A robot's harness is clamped flat at three places, so that its movement in one joint does not creep into the next. Each clamp is a pair of steel bars, 14 mm wide and held 8 mm apart by two Ø7 sleeves on 88 mm centres. This part lines one bar and must grip the lines without cutting them. From one end they measure 3, 5, 4, 6, 6, 4, 4.5, 3.2, 3.2, 3.5, 4, 4, 3.5, 4 and 5 mm, with 0.8 mm between neighbours and the row centred between the sleeves. One clamp holds all fifteen; the others hold fourteen and ten of them, in the same places. Six an arm makes 4,800 a year.

Soft jackets and air hoses of seven sizes need a soft lining with a seat for each, so I use rubber. It is a flat profile, cut by laser from 8 mm sheet, and needs no mould.

Each liner is 4 mm high, half the space between the bars, and 80 mm long, which leaves 0.5 mm to each sleeve. The notches are half circles 0.5 mm smaller in diameter than their lines, so every line is squeezed by the same amount whatever its size. The deepest, for a 6 mm hose, leaves 1.25 mm of rubber against the bar. The notch edges have a 0.3 mm radius.

The row is not symmetrical, but a liner turned over about its long axis keeps its order. One shape therefore serves both bars and all three clamps, and unused notches stay empty.

CAD program (CadQuery, mm):

```python
"""Clamp liner."""

import cadquery as cq

TIE_SPAN = 88
CLAMP_SLEEVE = (4.3, 7, 8)
J6_LEAD = 3.2


def lanes(leads, gap):
    """Where each lead lies when they lie flat, side by side."""
    edge, out = -(sum(d + gap for name, d in leads) - gap) / 2, {}
    for name, d in leads:
        out[name], edge = edge + d / 2, edge + d + gap
    return out


FOREARM_LEADS = [("Air 2", 6), ("Air 1", 6), ("Hand signals", 4), ("Ethernet", 4.5), ("J6 encoder", J6_LEAD),
                 ("J6 power", J6_LEAD), ("J5 encoder", 3.5), ("J5 power", 4)]
ARM_LEADS = [("J3 power", 5), ("J3 encoder", 4), *FOREARM_LEADS, ("J4 power", 4), ("J4 encoder", 3.5), ("J2 encoder", 4), ("J2 power", 5)]
LEADS = [("Shoulder earth", 3), *ARM_LEADS]
CLAMPED, LINER, LINER_GRIP = lanes(LEADS, 0.8), (TIE_SPAN - CLAMP_SLEEVE[1] - 1, CLAMP_SLEEVE[2] / 2, 8), 0.5  # the liner: length, height, width; how much its notches are under the leads


def make_clamp_liner():
    """One half; the leads lie on y = 0."""
    length, height, width = LINER
    profile = cq.Workplane("XY").moveTo(-length / 2, 0)
    for name, d in LEADS:
        x, r = CLAMPED[name], (d - LINER_GRIP) / 2
        profile = profile.lineTo(x - r, 0).threePointArc((x, -r), (x + r, 0))
    return (
        profile.lineTo(length / 2, 0)
        .lineTo(length / 2, -height)
        .lineTo(-length / 2, -height)
        .close()
        .extrude(width)
        .edges("|Z")
        .fillet(0.3)
    )


result = make_clamp_liner()
```
